Part of the seam at a robot's elbow, where an output flange turns against the joint's housing. A soft lip seal lies in the seam, and this part shields it from knocks and dirt. z = 0 is the edge of a rubber band that presses toward the seam.

- Flange: 109.93 mm across from z = 0 to 1.8, then a lip of 110.8 mm up to 3.5. The part turns with the flange and goes on from the band's side.
- Seal: sits on the lip, turns with it and spreads to 114.6 mm.
- Housing rim: at z = 4, 118.6 mm across. The flange turns ±175° against it at up to 150°/s, and the part must not touch it.
- Outside no larger than the housing rim.
- Dust, splashes, oil mist; no lubrication.
- 1,500 a year.

If the ring is ever pushed against the housing it should slide, not scratch, so it is acetal. At 1,500 a year it is turned from tube, which saves a mould.

The section is an L. Its foot is 1.8 mm thick and fills the place between band and lip. The bore is 109.85 mm, a light press of 0.08 mm on the flange. The lip stops the ring on one side and the band holds it on the other, so it needs no screws.

The skirt runs outside the seal. Its inside is 114.6 mm, so it just closes round the seal, which turns with it, and its outside is 116.5 mm. It reaches 3.65 mm from the band, so the gap to the housing is 0.35 mm: narrow enough to keep chips off the seal, and clear of the rim.

The model, in CadQuery:

```python
"""Cover ring 25."""

import cadquery as cq

MODULES = {
    "neck": (73, 86, 114, 146),  # port's diameter
    "front": (46.5, 57, 66, 87),  # port's axis to the housing's front rim
    "gap": (9.5, 10, 11, 13),  # seam between two housings
    "recess": (5, 5, 6, 8),  # depth of the port's centring recess
    "groove": (4, 4, 5, 6),  # spanner gap behind the flange's plate
}
RING_GAP, RING_LIP = 0.35, 1.7  # running gap of the cover ring; width of the lip that stops it and seats the seam's seal
WIDE_SLIP = 0.07


def module_sizes(column):
    """One column of the tables, and the levels along z that follow from it."""
    s = {k: v[column] for k, v in MODULES.items()}
    s["spigot_d"] = s["neck"] - 4
    s["lip_d"] = s["spigot_d"] + 0.8
    s["band"] = s["groove"] + 2
    s["face_z"] = -(s["front"] + s["gap"] + s["recess"])
    s["collar_z"] = -s["front"] - 0.5
    s["lip_z"] = s["collar_z"] - RING_LIP
    return s


S25 = module_sizes(2)


def corners(profile):
    """(radius, z) points of a closed profile given as (diameter, z) or (diameter, z, chamfer)."""
    plain, points = [cq.Vector(p[0] / 2, p[1]) for p in profile], []
    for k, p in enumerate(plain):
        if len(profile[k]) > 2:
            points += [p + (q - p).normalized() * profile[k][2] for q in (plain[k - 1], plain[(k + 1) % len(plain)])]
        else:
            points.append(p)
    return [(p.x, p.y) for p in points]


def cover_ring_profile(s):
    """Pressed on the flange, and shut in between its lip and the band; its skirt shields the seam's seal."""
    bore, width, rebate = s["spigot_d"] - WIDE_SLIP - 0.08, s["gap"] - s["band"] - RING_GAP, s["lip_d"] + 3.8
    outside, shoulder = s["neck"] + 2.5, s["lip_z"] - (s["face_z"] + s["recess"] + s["band"])
    return [(bore, 0), (outside, 0), (outside, width, 0.3), (rebate, width), (rebate, shoulder), (bore, shoulder, 0.15)]


profile = cover_ring_profile(S25)

result = cq.Workplane("XZ").polyline(corners(profile)).close().revolve(360, (0, 0, 0), (0, 1, 0))
```
